- The fixed wall between two rows of plastic crates in a lifting tool. It comes down between crates that may touch and must part them. 20 a year, damp hall.
- Datum: centre of the frame's underside, x along the wall, z down, mm.
- Frame: tapped M6 at y 15, x ±94, 114, 170, 300, 410, 541, 555; 6 mm dowels at x ±135, y 15, standing out 4.
- Eight M10 screw heads, 16 across and 10 high, hang on a 122 circle from 22.5°.
- Crates: 18 mm corner radii meeting at x 0; rims at z 123, undersides of the foot flanges at z 266. They have 3 mm of sideways play.
- Another upright wall, 3 thick and 266 deep, crosses at x 0. It is fitted second, from below, and has a slot of its own, 3.5 wide, from its top edge down to z 134.75.
- Distance sensors lie on the +y face at x 475 and the −y face at x −475, each on two M3 studs 37 apart at z 20.
- Load when a crate has none opposite: 362 N sideways at z 126, x ±305.

The crates' play leaves room for little more than a thin sheet, so the wall is 3 mm S355, laser cut and zinc plated. It is 1124 mm long.

Its top edge is bent into two ledges that take the screws. They start 80 mm from the centre, because the M10 heads hang there. One dowel hole is round and the other a slot, so the pins never fight each other.

The lower edge is ground at 5 degrees on both faces to a 0.4 mm land, so that it parts touching crates. It is deepest at the centre, 266 mm, where the round corners leave a gap, and rises to 229 mm at the ends.

The slot for the crossing wall is 3.5 mm wide and open at the bottom, since that wall comes up from below.

If the load spreads at 45 degrees, 2 × 126 = 252 mm of length shares it, and bending at the ledge is 362 × 126 / (252 × 9/6) = 121 MPa.

The part in CadQuery (millimetres):

```python
"""Long divider. The origin is the centre of the frame's underside; z points up here, so depths are negative."""

from math import radians, tan
import cadquery as cq

CLEAR = {3: 3.4, 4: 4.5, 6: 6.6, 8: 9, 10: 11}
SMALL_DOWEL = 6
BREAK = 0.5  # radius on the corners at the slot's mouth
DIVIDER_T, DIVIDER_H = 3, 266  # thickness, and depth from the frame's underside
LONG_DIVIDER_L = 1124
DIVIDER_CORNER = 8
LAP_PLAY = 0.5
NOSE_W, NOSE_H, RAKE = 36, 21, 16  # the nose enters where the crates' round corners meet; from it the edge rises to the ends
BEVEL, LAND = 5, 0.4  # degrees on each face of the lower edge, which parts crates that touch
LEDGE_W, LEDGE_START, LEDGE_NOTCH, LEDGE_HOLES = 26, 80, 9, 15  # bent edges by which the dividers hang
LONG_SCREWS = (94, 114, 170, 300, 410, 541, 555)
DIVIDER_DOWEL, LEDGE_PLAY = 135, 0.3
THIN_R = 3
LONG_LASER = 475
STUD_D = 3
STUD_PITCH = 37
STUD_DEPTH = 20


def prism(corners, plane, depth):
    """A closed outline extruded to both sides of its plane; a corner with a third number is rounded to that radius."""
    base = cq.Workplane(plane)
    body = base.workplane(offset=-depth).polyline([corner[:2] for corner in corners]).close().extrude(2 * depth)
    for x, y, radius in (corner for corner in corners if len(corner) == 3):
        middle = base.plane.toWorldCoords((x, y, 0)).toTuple()
        body = body.edges(cq.selectors.NearestToPointSelector(middle)).fillet(radius)
    return body


def both_sides(half):
    """The corners of a symmetric outline from those of its right half."""
    return [*half, *[(-x, *rest) for x, *rest in reversed(half)]]


def knife_edge(length):
    """The corners of a divider's lower edge, from left to right."""
    right = [(NOSE_W, NOSE_H - DIVIDER_H), (length / 2, NOSE_H + RAKE - DIVIDER_H)]
    return [*[(-x, z) for x, z in reversed(right)], (0, -DIVIDER_H), *right]


def divider_face(length, top):
    """A divider seen from the side, from its ledges' edge at top down. The two dividers cross in a half lap."""
    left, *nose, right = knife_edge(length)
    ledges = both_sides([(length / 2, top), (LEDGE_START, top), (LEDGE_START, -LEDGE_NOTCH, 2)])
    rim = prism([(*left, DIVIDER_CORNER), *nose, (*right, DIVIDER_CORNER), *ledges], "XZ", 2 * LEDGE_W)
    lap = DIVIDER_T + LAP_PLAY
    slot = (
        cq.Workplane("XZ", origin=(0, 2 * LEDGE_W, -DIVIDER_H))
        .slot2D(DIVIDER_H + lap, lap, 90)
        .extrude(4 * LEDGE_W)
    )
    return rim.cut(slot).edges("|Y").edges("<Z").fillet(BREAK)


def bevel_stock(length, side):
    """What the wheel takes off one face: a wedge along each straight of the edge, mitred at the corners."""
    corners = [cq.Vector(x, 0, z) for x, z in knife_edge(length)]
    inward = [(b - a).normalized().cross(cq.Vector(0, 1, 0)) for a, b in zip(corners, corners[1:])]
    mitres = [
        cq.Vector(0, 0, 1 / inward[0].z),
        *[(a + b) * (1 / (1 + a.dot(b))) for a, b in zip(inward, inward[1:])],
        cq.Vector(0, 0, 1 / inward[-1].z),
    ]
    slope = tan(radians(BEVEL))
    section = [(-1, LAND / 2 - slope), ((DIVIDER_T - LAND / 2) / slope, DIVIDER_T), (-1, DIVIDER_T)]
    wires = [
        cq.Wire.makePolygon([at + mitre * up + cq.Vector(0, side * y, 0) for up, y in section], close=True)
        for at, mitre in zip(corners, mitres)
    ]
    return cq.Workplane(obj=cq.Solid.makeLoft(wires, True))


def ledge_holes(screws):
    """Screw holes, and a hole and a slot for the dowels, along the ledges."""
    dowel = SMALL_DOWEL + LEDGE_PLAY
    return (
        cq.Workplane("XY", origin=(0, LEDGE_HOLES, -DIVIDER_T))
        .pushPoints([(s * x, 0) for x in screws for s in (-1, 1)])
        .circle(CLEAR[6] / 2)
        .moveTo(-DIVIDER_DOWEL, 0)
        .circle(dowel / 2)
        .moveTo(DIVIDER_DOWEL, 0)
        .slot2D(2 + dowel, dowel)
        .extrude(2 * DIVIDER_T)
    )


def stud_holes(sensor_at):
    return (
        cq.Workplane("XZ", origin=(0, DIVIDER_T, 0))
        .pushPoints([(s * sensor_at + k * STUD_PITCH / 2, -STUD_DEPTH) for s in (-1, 1) for k in (-1, 1)])
        .circle(STUD_D / 2)
        .extrude(2 * DIVIDER_T)
    )


def divider(length, screws, sensor_at):
    t = DIVIDER_T
    side = [(-t / 2, -DIVIDER_H), (t / 2, -DIVIDER_H), (t / 2, -t, THIN_R), (LEDGE_W, -t), (LEDGE_W, 0), (-t / 2, 0, THIN_R + t)]
    return (
        prism(side, "YZ", length)
        .intersect(divider_face(length, 1))
        .cut(ledge_holes(screws))
        .cut(bevel_stock(length, -1))
        .cut(bevel_stock(length, 1))
        .cut(stud_holes(sensor_at))
    )


result = divider(LONG_DIVIDER_L, LONG_SCREWS, LONG_LASER)
```
